You're designing the upper half of a plug-in obstacle sensor for a toy quadcopter. People grip it to pull it off, with a few newtons. Datum: the joint with the lower half is z 0; y runs back from the front end; x 0 is the middle; mm.

- Lower half: 25.2 wide and 37.3 long, tapering behind y 26.3 to 18 wide. Match its rim.
- Circuit board: top face at z −2.6, holes for 1.4 screws from below at y 7.8 and 28.8.
- Three infrared emitters, 3.0 diameter, lie with their axes at z 0: one each side at y 22.8, flange faces at x ±11.15, and one facing back, flange face at y 36.1.
- Front plate, 1.2 thick, 23.2 x 9.4 with round ends, from y 1.0 to 2.2, shared with the lower half. It carries a fourth emitter, facing forward, whose legs reach back to y 5.1.
- Receiver at y 21.1: body 5 diameter up to z 4.6, dome 4.0 diameter up to z 9.7. It must see out upward, but no light from the emitters' backs.

200,000 a year.

Stray light inside the housing is the main trouble, so the receiver gets a room of its own. A baffle round it runs from the roof down to the board at z −2.6, and its only opening is the 4.1 mm hole for the dome. A low boss round that hole guards the dome's sides.

The part is ABS, injection moulded, with 1 mm walls, a flat roof and rounded sides, 5.7 mm high. The joint runs through the emitters' axes, so each port is half a 3.1 mm hole in a 5.6 mm boss. The emitters are laid in from above with their board, and no slide is needed. At the front, a rim and a rib form a groove that traps the plate between the two halves without glue.

Two 3 mm posts reach down to the board at y 7.8 and 28.8, with 1.1 mm pilots for the 1.4 mm screws. Each screw thus clamps lower half, board and top together, and a hand's pull goes through the posts and not through the soldered parts.

The part in build123d (millimetres):

```python
"""Turret top, drawn where it sits on the aircraft: the brief's z 0 is z 59 here, and its y 0 is y -41.8."""

import math
from collections import namedtuple
from functools import cache
from build123d import *

ADD = Mode.ADD
CUT = Mode.SUBTRACT
SIDES = (1, -1)
WALL, THIN, DRAFT, SLIGHT = 1.1, 1.0, 1.0, 0.6  # walls, and the draft outside and on ribs
Screw = namedtuple("Screw", "d pilot clear head boss")
SMALL = Screw(1.4, 1.1, 1.55, 3.0, 3.0)  # covers and boards
TURRET_Z, TURRET_HALF, TURRET_R, TURRET_FRONT, TURRET_KNEE, TURRET_BACK, TURRET_TAPER = 59, 12.6, 5.7, -41.8, -15.5, -4.5, (9, 4.4)
PORT_D, PORT_Y, EMITTER_D, RECEIVER_Y, RECEIVER_D = 5.6, -19, 3, -20.7, 4
TURRET_SCREWS = (-34, -13)
TURRET_BOARD_Z = 55.6
BAFFLE = (4.2, -25.3, -17.9)
SMALL_T = 0.8


def tan(degrees):
    return math.tan(math.radians(degrees))


def box(x0, x1, y0, y1, r=0):
    return [(x0, y0, r), (x1, y0, r), (x1, y1, r), (x0, y1, r)]


def outline(corners, inset=0.0, plane=Plane.XY):
    """A polygon with rounded corners, set in by inset."""
    spots = [Vector(c[0], c[1]) for c in corners]
    way = math.copysign(1, sum(a.cross(b).Z for a, b in zip(spots, spots[1:] + spots[:1])))
    turns = []
    for k, corner in enumerate(corners):
        into, out = (spots[k] - spots[k - 1]).normalized(), (spots[(k + 1) % len(spots)] - spots[k]).normalized()
        bend, mean = math.atan2(into.cross(out).Z, into.dot(out)), (into + out).normalized()
        tip = spots[k] + Vector(-mean.Y, mean.X) * (way * inset / math.cos(bend / 2))
        r = max(corner[2] - inset * math.copysign(1, bend * way), 0.15) if corner[2:] and corner[2] else 0
        turns.append((tip - into * r * math.tan(abs(bend) / 2), into, tip + out * r * math.tan(abs(bend) / 2)))
    edges = []
    for (start, into, end), after in zip(turns, turns[1:] + turns[:1]):
        if (end - start).length > 1e-6:
            edges.append(Edge.make_tangent_arc(start, into, end))
        edges.append(Edge.make_line(end, after[0]))
    return plane * Face(Wire(edges))


def level(z):
    return Plane.XY.offset(z)


def station(y):
    return Plane.XZ.offset(-y)


def prism(corners, z0, z1, inset=0.0, draft=DRAFT, edge=0.0, mode=ADD):
    """The outline at z0, drafted toward z1, with a chamfer of edge there."""
    if not draft and not edge:
        return extrude(outline(corners, inset, level(z0)), z1 - z0, dir=(0, 0, 1), mode=mode)
    stops = [(z0, 0), *[(z1 + math.copysign(edge, z0 - z1), 0)] * bool(edge), (z1, edge)]
    loft([outline(corners, inset + more + abs(z - z0) * tan(draft), level(z)) for z, more in stops], ruled=True, mode=mode)


def spun(profile, at=Plane.XY, mode=ADD):
    """A profile (r, z), revolved about the z of a plane, or about the upright through a point."""
    at = at if isinstance(at, Plane) else Plane((*at, 0))
    revolve(at * outline(profile, plane=Plane.XZ), Axis(at.origin, at.z_dir), mode=mode)


def post(at, z0, z1, d, draft=SLIGHT, edge=0.0, mode=ADD):
    """A round post or hole, d across at z0, drafted toward z1, with a chamfer of edge there."""
    r = d / 2 - abs(z1 - z0) * tan(draft)
    spun([(0, z0), (d / 2, z0), *[(r, z1 + math.copysign(abs(edge), z0 - z1))] * bool(edge), (r - edge, z1), (0, z1)], at, mode)


def pilot(at, z0, z1, screw):
    """The cored hole of a thread-forming screw, with its lead-in at z0."""
    lead = z0 + math.copysign(0.25, z1 - z0)
    spun([(0, z0), (screw.pilot / 2 + 0.2, z0), (screw.pilot / 2, lead), (screw.pilot / 2, z1), (0, z1)], at, CUT)


def facet(point, normal, inset=0.0, sides=SIDES):
    """Takes off what lies outside a plane, on both sides of the aircraft."""
    for s in sides:
        out = Vector(s * normal[0], *normal[1:]).normalized()
        split(bisect_by=Plane(Vector(s * point[0], *point[1:]) - out * inset, z_dir=out), keep=Keep.BOTTOM)


FACE_Y, FACE_T = TURRET_FRONT + 1, 1.2  # front and thickness of the face


def turret_section(y, half, r, inset):
    with BuildSketch(station(y)) as section:
        with Locations((0, TURRET_Z)):
            SlotOverall(2 * (half - inset), 2 * (r - inset))
    return section.sketch


@cache
def turret_skin(inset):
    with BuildPart() as skin:
        rows = [(TURRET_FRONT - 2, TURRET_HALF, TURRET_R), (TURRET_KNEE, TURRET_HALF, TURRET_R), (TURRET_BACK, *TURRET_TAPER)]
        loft([turret_section(*row, inset) for row in rows], ruled=True)
        for way in SIDES:
            facet((0, TURRET_BACK - 0.05, TURRET_Z), (0, 1, way * tan(3)), inset, (1,))
            if not inset:
                facet((0, TURRET_FRONT, TURRET_Z), (0, -1, way * tan(DRAFT)), 0, (1,))
    return skin.part


def ports():
    """Where the emitters' flanges bear, facing outward: front, left, right, rear."""
    side = TURRET_HALF - THIN - 0.45
    return [Plane((0, FACE_Y + FACE_T, TURRET_Z), x_dir=(1, 0, 0), z_dir=(0, -1, 0)), Plane((side, PORT_Y, TURRET_Z), x_dir=(0, 1, 0), z_dir=(1, 0, 0)),
            Plane((-side, PORT_Y, TURRET_Z), x_dir=(0, -1, 0), z_dir=(-1, 0, 0)), Plane((0, TURRET_BACK - THIN - 0.2, TURRET_Z), x_dir=(-1, 0, 0), z_dir=(0, 1, 0))]


def turret_half(way):
    with BuildPart() as half:
        add(turret_skin(0))
        add(turret_skin(THIN), mode=CUT)
        with BuildPart():  # the rim and a rib hold the face between them
            extrude(turret_section(TURRET_FRONT + 0.1, TURRET_HALF, TURRET_R, THIN / 2), FACE_T + 1.9, dir=(0, 1, 0))
            extrude(turret_section(TURRET_FRONT, TURRET_HALF, TURRET_R, THIN + 0.35), 4, dir=(0, 1, 0), mode=CUT)
        extrude(turret_section(FACE_Y - 0.04, TURRET_HALF, TURRET_R, THIN - 0.08), FACE_T + 0.08, dir=(0, 1, 0), mode=CUT)
        for port in ports()[1:]:
            spun([(0, 0), (PORT_D / 2, 0), (PORT_D / 2, 2.3), (PORT_D / 2 - 0.4, 2.7), (0, 2.7)], port)
            post(port, -0.5, 3, EMITTER_D + 0.1, 0, mode=CUT)
        facet((0, 0, TURRET_Z), (0, 0, -way), sides=(1,))
    return half.part


roof = TURRET_Z + TURRET_R
with BuildPart() as top:
    add(turret_half(1))
    post((0, RECEIVER_Y), roof - 0.3, roof + 2.2, RECEIVER_D + 2, 3, 0.3)
    post((0, RECEIVER_Y), roof - 1.5, roof + 3, RECEIVER_D + 0.1, 0, mode=CUT)
    for y in TURRET_SCREWS:
        post((0, y), TURRET_BOARD_Z + SMALL_T, roof - 0.8, SMALL.boss, -SLIGHT)
        pilot((0, y), TURRET_BOARD_Z + SMALL_T, roof - 2, SMALL)
    with BuildPart():  # a baffle down to the board shuts the receiver off from the backs of the emitters
        room = box(-BAFFLE[0], *BAFFLE, 0.5)
        prism(room, TURRET_BOARD_Z + SMALL_T, roof - 0.5, -WALL, -SLIGHT)
        prism(room, TURRET_BOARD_Z + SMALL_T, roof - 0.5, draft=SLIGHT, mode=CUT)

result = top.part
```
